- Left-hand long member of a benchtop robot's base, 1,200 mm long. Datum: front end, inner face, bench surface.
- Inside: three cross members, M6 threads at 80, 600 and 1,125 from the front, heights 42 and 92.
- Outside, 24 from the inner face: a column on M8 screws at 985 and 1,098 and 6 mm dowels at 1,046, heights 42 and 92. Worst load: 165 N sideways at height 508.
- Front cover plate: M4 at 14 from the front, same heights, outer face. Rear panel: M4 in the rear end, same heights, mid-thickness.
- Floor sheet, top at 21.5: M4 from below at 25, 255, 490, 720, 950 and 1,175, mid-thickness.
- A 1.9 mm deck, underside at 131.1, enters the inner face by 3.6. Top at 135.
- Cables cross to the column at 1,046, height 67: 22 mm bush inside; the column's bush flange is 25 mm.
- Accessories fasten anywhere along the top.
- 200 a year.

Nearly everything here runs the full length, so the section does the work: 6063-T6 extruded, sawn, then drilled on the mill. Walls are 3 mm. Two solid webs, 13 mm high, sit at heights 42 and 92, where all the main screws are. They surround the 11 mm counterbores of the M6 screws and give the M8 screws up to 24 mm of thread. The column's 165 N, levered about its foot, pulls roughly 0.6 kN on each upper M8, which is light. The same webs take the M4 threads for the front plate and the rear panel.

A 6 mm bottom wall holds the floor screws. The deck's edge slides into a groove 2.4 mm high and 4 mm deep, and a T-slot in the top takes accessories. The cable hole is 22 mm in the inner wall for its bush and 26 mm in the outer, to clear the column bush's flange. Dowel holes are masked when the piece is anodised, to keep their press fit.

CAD program (CadQuery, mm):

```python
"""Left side."""

import cadquery as cq

PITCH = {3: 0.5, 4: 0.7, 5: 0.8, 6: 1, 8: 1.25}  # ISO 261 coarse
CLEAR = {3: 3.4, 4: 4.5, 5: 5.5, 6: 6.6, 8: 9}  # ISO 273 medium
COUNTERBORE = {3: 6.5, 4: 8, 5: 9.5, 6: 11, 8: 14}
GAUGE_16 = 1.52
LEAD_IN = 0.5  # chamfer at the mouth of a bore
COLUMN_DOWEL_D = 6
DOWEL_PRESS = 0.02
BASE_L = 1200
DECK_Z = 135
FOOT_H = 20
BASE_Z = FOOT_H + GAUGE_16  # the frame stands on the floor sheet
SIDE_W, SIDE_WALL = 24, 3
SIDE_WEBS, WEB_H = (42, 92), 13  # the webs that take the bolts
SLOT_AT, SLOT_W, SLOT_ROOM = 12, 6, (10, 5)  # T-slot along each side
GROOVE_Z, GROOVE_H, GROOVE_DEEP = 131.1, 2.4, 4  # it takes the deck's outer edge
CROSS_Y = (80, 600, 1125)
FLOOR_SCREWS_Y = (25, 255, 490, 720, 950, 1175)
END_PLATE_SCREW_Y = 14
COLUMN_BOLTS_Y, COLUMN_DOWEL_Y, COLUMN_WAY = (985, 1098), 1046, 22

# Faces to drill into, with their local coordinates
OUTSIDE = cq.Workplane("ZY", origin=(-SIDE_W, 0, 0))  # (z, y)
INSIDE = cq.Workplane("YZ")  # (y, z)
BACK = cq.Workplane("ZX", origin=(0, BASE_L, 0))  # (z, x)
UNDERSIDE = cq.Workplane("YX", origin=(0, 0, BASE_Z))  # (y, x)


def panel(x0, x1, z0, z1):
    """A bar of rectangular section along the whole side."""
    return (
        cq.Workplane("XZ")
        .center((x0 + x1) / 2, (z0 + z1) / 2)
        .rect(abs(x1 - x0), abs(z1 - z0))
        .extrude(-BASE_L)
    )


def tapped(body, face, points, d, depth):
    """Blind threads, with the tap drill two pitches deeper."""
    drill = round(d - PITCH[d] + 0.01, 1)
    body = body.copyWorkplane(face).pushPoints(points).hole(d, depth)
    return body.copyWorkplane(face).pushPoints(points).hole(drill, depth + 2 * PITCH[d])


COLUMN_BOLTS = [(z, y) for y in COLUMN_BOLTS_Y for z in SIDE_WEBS]
CABLE_Z = sum(SIDE_WEBS) / 2

# Extrusion
side = panel(-SIDE_W, 0, BASE_Z, DECK_Z)
slot_floor = DECK_Z - 2.5 - SLOT_ROOM[1]
levels = [BASE_Z + 6, *[z + s * WEB_H / 2 for z in SIDE_WEBS for s in (-1, 1)], slot_floor - SIDE_WALL]
for low, high in zip(levels[::2], levels[1::2]):
    side = side.cut(panel(SIDE_WALL - SIDE_W, -SIDE_WALL, low, high).edges("|Y").fillet(2))
side = (
    side.cut(panel(-SLOT_AT - SLOT_W / 2, -SLOT_AT + SLOT_W / 2, slot_floor, DECK_Z))
    .cut(panel(-SLOT_AT - SLOT_ROOM[0] / 2, -SLOT_AT + SLOT_ROOM[0] / 2, slot_floor, slot_floor + SLOT_ROOM[1]))
    .cut(panel(-GROOVE_DEEP, 0, GROOVE_Z, GROOVE_Z + GROOVE_H))
)

# Cross members, column bolts and dowels
side = (
    side.copyWorkplane(OUTSIDE)
    .pushPoints([(z, y) for y in CROSS_Y for z in SIDE_WEBS])
    .cboreHole(CLEAR[6], COUNTERBORE[6], 7)
    .copyWorkplane(OUTSIDE)
    .pushPoints(COLUMN_BOLTS)
    .hole(8)
    .copyWorkplane(OUTSIDE)
    .pushPoints([(z, COLUMN_DOWEL_Y) for z in SIDE_WEBS])
    .cskHole(COLUMN_DOWEL_D - DOWEL_PRESS, COLUMN_DOWEL_D - DOWEL_PRESS + 2 * LEAD_IN, 90)  # the dowels are pressed in
)

# End plates and floor
side = tapped(side, OUTSIDE, [(z, END_PLATE_SCREW_Y) for z in SIDE_WEBS], 4, 9)
side = tapped(side, BACK, [(z, -SIDE_W / 2) for z in SIDE_WEBS], 4, 10)
side = side.copyWorkplane(UNDERSIDE).pushPoints([(y, -SIDE_W / 2) for y in FLOOR_SCREWS_Y]).hole(4, 7)

# Cable way into the column
result = (
    side.copyWorkplane(INSIDE)
    .pushPoints([(COLUMN_DOWEL_Y, CABLE_Z)])
    .hole(COLUMN_WAY, SIDE_WALL)
    .copyWorkplane(OUTSIDE)
    .pushPoints([(CABLE_Z, COLUMN_DOWEL_Y)])
    .hole(COLUMN_WAY + 4, SIDE_WALL)  # round the flange of the column's bush
)
```
